- Together with six vanes on the core below it, lifts a toy ball weighing 0.30 N, with 0.35 N wanted from both at full throttle.
- Turns clockwise, seen from above, at 13,000 rpm against the core that carries it, on 2.7 mN m, with peaks of 7.
- Datum: core axis, z 0 at the ball's seam.
- Gear below: a collar 5.6 mm across up to z 7.8, then a stem of 4.4 mm with two flats 3.7 mm apart, up to z 11.3. The gear must not carry the lift.
- A 2.0 mm eyelet runs up through the middle. A 4.0 mm thrust washer has its underside at z 12.55; 0.25 mm end play is wanted.
- Beside the tips: a light strip's guide, inner face at radius 37.4 mm, up to z 10.
- Below: the motor's pinion, 3.6 mm across and centred 6 mm off the axis, up to z 7.3, with the end of its 1 mm shaft at z 7.4; round it a guard up to z 6.4, out to radius 10 mm.
- It may meet a finger or a curtain.
- 300,000 a year.

A large disc moves air cheaply, so the blades go out to 35.5 mm, 1.9 mm short of the guide. At 0.30 N that disc needs ideally 1.7 W; half the diameter would need twice as much.

There are three blades, 0.78 mm thick and about 10 mm wide at their broadest, set at about 30 degrees there. PP is light, and it bends when a blade hits something. The piece is moulded, with the parting along each blade's mid surface. The tips are rounded to 2 mm.

The hub is keyed on the gear's stem by a seat 0.04 mm tight, whose flats carry the torque. The seat ends at z 11.5, above the stem, and the hub closes over it. That top, at z 12.3, bears on the thrust washer and takes the lift itself, so the lift doesn't pull the propeller off its gear. The 2.3 mm hole through it clears the eyelet.

The part in CadQuery (millimetres):

```python
"""Propeller."""

from math import hypot, radians, tan
import cadquery as cq

BORE_DRAFT = 0.7
WALL = 0.8
EYELET_D = 2.0
STEM_D, STEM_FLATS, STEM_TOP, STEM_GRIP = 4.4, 3.7, 11.3, 0.04
PROP_HUB_D, PROP_Z, PROP_TOP, BLADES, BLADE_T, CAMBER = 9.4, 7.8, 12.3, 3, 0.78, 0.07
BLADE = [(3.4, -2.2, 11.0, 2.5, 8.9), (12, -2.6, 11.7, 4.7, 7.5), (21, -3.0, 11.7, 5.8, 6.5), (29, -2.6, 10.6, 5.6, 6.0), (36, -1.5, 9.0, 4.0, 6.2)]
PROP_R, TIP_ROUND = 35.5, 2.0


def slope(angle):
    return tan(radians(angle))


def blade_line(row):
    """Trailing edge, crown and leading edge of a blade's cambered mid line."""
    x, y1, z1, y0, z0 = row
    crown = CAMBER * hypot(y1 - y0, z1 - z0)
    return [cq.Vector(x, (y0 + y1) / 2 + s * (y1 - y0), (z0 + z1) / 2 + s * (z1 - z0) + crown * (1 - 4 * s * s)) for s in (-0.5, 0, 0.5)]


def parabola(points):
    return cq.Edge.makeSpline(points, parameters=[0, 0.5, 1])


def blade(rows, thickness):
    """A twisted blade along +x, with a narrow upright land at each edge."""
    sections = []
    for row in rows:
        line = blade_line(row)
        mid = parabola(line)
        ways = [mid.tangentAt(k / 2) for k in range(3)]
        top, bottom = [[p + cq.Vector(0, 0, side * thickness / 2 / abs(w.y)) for p, w in zip(line, ways)] for side in (1, -1)]
        sections.append(cq.Wire.assembleEdges([parabola(top), cq.Edge.makeLine(top[2], bottom[2]), parabola(bottom[::-1]), cq.Edge.makeLine(bottom[0], top[0])]))
    return cq.Workplane(obj=cq.Solid.makeLoft(sections))


def two_flats(d, flats, z0, z1):
    """A stem or its seat: round, with two flats that carry the torque."""
    return (
        cq.Workplane("XY", origin=(0, 0, z0))
        .circle(d / 2)
        .extrude(z1 - z0)
        .intersect(cq.Workplane("XY", origin=(0, 0, z0)).box(d + 1, flats, z1 - z0, centered=(True, True, False)))
    )


r = PROP_HUB_D / 2
x, lead, _, trail, _ = BLADE[-1]
tip = (
    cq.Workplane("XY")
    .polyline([(r - WALL / 2, -9), (x - 6, -9), (x - 3.5, lead - 0.9), (PROP_R, lead + 0.7), (PROP_R, trail - 0.7), (x - 3.5, trail + 1.0), (x - 6, 9), (r - WALL / 2, 9)])
    .close()
    .extrude(2 * PROP_TOP)
    .edges("|Z and >X")
    .fillet(TIP_ROUND)
    .union(cq.Workplane("XY").box(2 * r, 2 * 4, 2 * PROP_TOP, centered=(True, True, False)))
)
one = blade(BLADE, BLADE_T).intersect(tip)

part = (
    cq.Workplane("XZ")
    .polyline([(0, PROP_Z), (r, PROP_Z), (r - (PROP_TOP - PROP_Z) * slope(BORE_DRAFT), PROP_TOP), (0, PROP_TOP)])
    .close()
    .revolve(360, (0, 0), (0, 1))
    .faces(">Z")
    .edges()
    .fillet(0.3)
)
for i in range(BLADES):
    part = part.union(one.rotate((0, 0, 0), (0, 0, 1), i * 360 / BLADES))

boss = STEM_D / 2 + WALL
groove = (
    cq.Workplane("XZ")
    .polyline([(boss - 0.05, PROP_Z - 1), (r - 0.7, PROP_Z - 1), (r - 0.8, PROP_TOP - WALL), (boss + 0.02, PROP_TOP - WALL)])
    .close()
    .revolve(360, (0, 0), (0, 1))
)
part = part.cut(groove).cut(two_flats(STEM_D - STEM_GRIP, STEM_FLATS - STEM_GRIP, PROP_Z - 1, PROP_TOP - WALL))
# The hub's top carries the lift to the thrust washer, so none of it pulls on the gear's stem.
part = part.cut(cq.Workplane("XY", origin=(0, 0, STEM_TOP)).circle((EYELET_D + 0.3) / 2).extrude(PROP_TOP + 1 - STEM_TOP))

result = part
```
